- Holds a barrel sensor, threaded M12 x 1 and 45 mm long, upright between two conveyor rollers, looking up at the pallet.
- Datum: the steel strip below, to which the bracket is joined for good, and the sensor's axis.
- The sensor's face belongs 75 mm above the strip; pallets pass 93 mm above it. A thin lock nut goes on from above.
- Its lead leaves the lower end and drops through a hole on the same axis, so that space stays open.
- The rollers leave a 58 mm gap, centred on the sensor.
- Someone may lean on the sensor with 100 N.
- 400 a year, indoors.

The lead must drop straight down the sensor's axis, so the support stands to one side: an L with one leg and a shelf. One fold in 3.04 mm S235 makes it.

The shelf's top is 63 mm above the strip, so the sensor stands 12 mm out of it, with room for the lock nut. Below, the 45 mm barrel ends 30 mm above the strip, where the lead can bend. The leg's outer face is 28 mm from the axis.

A width of 32 mm leaves 13 mm to each roller. With 100 N on the sensor, the fold sees about 2.7 N m, or 54 MPa.

The hole is tapped M12 x 1, which gives three turns of thread. The sensor is screwed to height, and the nut locks it. The bracket is laser cut, folded, welded to the strip and powder coated with it. The thread is plugged for coating, as powder on so fine a pitch would keep the sensor out.

CAD program (build123d, mm):

```python
"""Sensor bracket."""

from build123d import *

STRIP = 3.04
DECK = 360
EYE_TOP = 426
EYE_BRACKET_W = 32
EYE_LEG_X = 28
EYE_D = 12
Z = Vector(0, 0, 1)
SUB = Mode.SUBTRACT


def circles(d, points, plane=Plane.XY):
    with BuildSketch(plane) as sketch:
        with Locations(*points):
            Circle(d / 2)
    return sketch.sketch


def beside(points, gap):
    """The line that runs a gap to the left of the points."""
    line = [Vector(p) for p in points]
    left = [Z.cross((b - a).normalized()) for a, b in zip(line, line[1:])]
    return [p + (m + n) * (gap / (1 + m.dot(n))) for p, m, n in zip(line, [left[0], *left], [*left, left[-1]])]


def bent(points, t, plane=Plane.XY, r=None):
    """The section of a bent sheet: the points run along one face, the metal lies to their left. Inside radius t."""
    r, near, far = r or t, [Vector(p) for p in points], beside(points, t)
    with BuildSketch(plane) as sketch:
        Polygon(*[(p.X, p.Y) for p in near + far[::-1]], align=None)
        for k in range(1, len(near) - 1):
            turns_left = (near[k] - near[k - 1]).cross(near[k + 1] - near[k]).Z > 0
            for corner, radius in zip((near[k], far[k]), (r + t, r) if turns_left else (r, r + t)):
                fillet(sketch.vertices().sort_by_distance(corner)[0], radius)
    return sketch.sketch


height, nose = EYE_TOP - DECK - STRIP, 16
with BuildPart() as bracket:
    extrude(bent([(EYE_LEG_X, 0), (EYE_LEG_X, height), (-nose, height)], STRIP, Plane.XZ), EYE_BRACKET_W / 2, both=True)
    extrude(circles(EYE_D, [(0, 0)]), height, mode=SUB)  # M12 x 1

result = bracket.part
```
